A turning table for logs stands on a welded steel box. This is the box's closed long side. Lengths count from one end, heights from the floor.

- The box is 1,380 mm long and its top face is 410 mm high.
- The top is a 15 mm plate with four tabs, each 100 mm wide, centred at 90, 490, 890 and 1,290 mm. They reach through to this side's outer face and are welded there.
- Log and table weigh 2.5 t. About a fifth of that, 5.2 kN, comes down on this side.
- Two lifting trunnions with M16 studs go at 450 and 1,300 mm, 345 mm up. Two of the box's four may have to lift all of its 500 kg.
- Ten a year.

The weight is no trouble for an upright plate: 5.2 kN over 1,380 x 8 mm is under 1 N/mm². Lifting and welding ask for more. If two trunnions take 500 kg, each stud presses with 2,450 / (16 x 8) = 19 N/mm² on an 8 mm plate, so no bosses are needed.

Four notches in the upper edge take the top's tabs. They locate the plates for welding, so the box needs little jigging. Each is 102 mm wide, 1 mm of play a side, and its floor is at 395 mm, where the tab rests. The weight therefore goes through steel and not only through the welds. Between the notches the edge stops at 407 mm, 3 mm under the top face.

Outline, notches and two 17.5 mm holes are laser-cut from mild steel in one go. The plate is welded in and painted.

The model, in CadQuery:

```python
"""Stand side. x = 0 is the table's axis, 270 mm in from the end that lengths count from; y is the height from the floor."""

import cadquery as cq

CLEARANCE = {3: 3.4, 4: 4.5, 5: 5.5, 6: 6.6, 8: 9, 10: 11, 12: 13.5, 16: 17.5, 20: 22, 24: 26}
SEAM = 1
STAND_Y, STAND_TOP, STAND_LID, STAND_WALL = (-270, 1110), 410, 15, 8
STAND_TAB, STAND_TABS = 100, [sum(STAND_Y) / 2 + 400 * (k - 1.5) for k in range(4)]  # tabs of the top lie in notches of the sides, and are welded there
TRUNNIONS_AT = [(y, 345) for y in (1030, 180)]

STAND_HEIGHT = STAND_TOP - STAND_LID

side = (
    cq.Workplane("XY")
    .moveTo(STAND_Y[0], 0)
    .lineTo(STAND_Y[1], 0)
    .lineTo(STAND_Y[1], STAND_TOP - 3)
    .lineTo(STAND_Y[0], STAND_TOP - 3)
    .close()
    .extrude(STAND_WALL)
)

notches = (
    cq.Workplane("XY")
    .pushPoints([(x, (STAND_HEIGHT + STAND_TOP) / 2) for x in STAND_TABS])
    .rect(STAND_TAB + 2 * SEAM, STAND_TOP - STAND_HEIGHT)
    .extrude(STAND_WALL)
)

holes = (
    cq.Workplane("XY")
    .pushPoints(TRUNNIONS_AT)
    .circle(CLEARANCE[16] / 2)
    .extrude(STAND_WALL)
)

result = side.cut(notches).cut(holes)
```
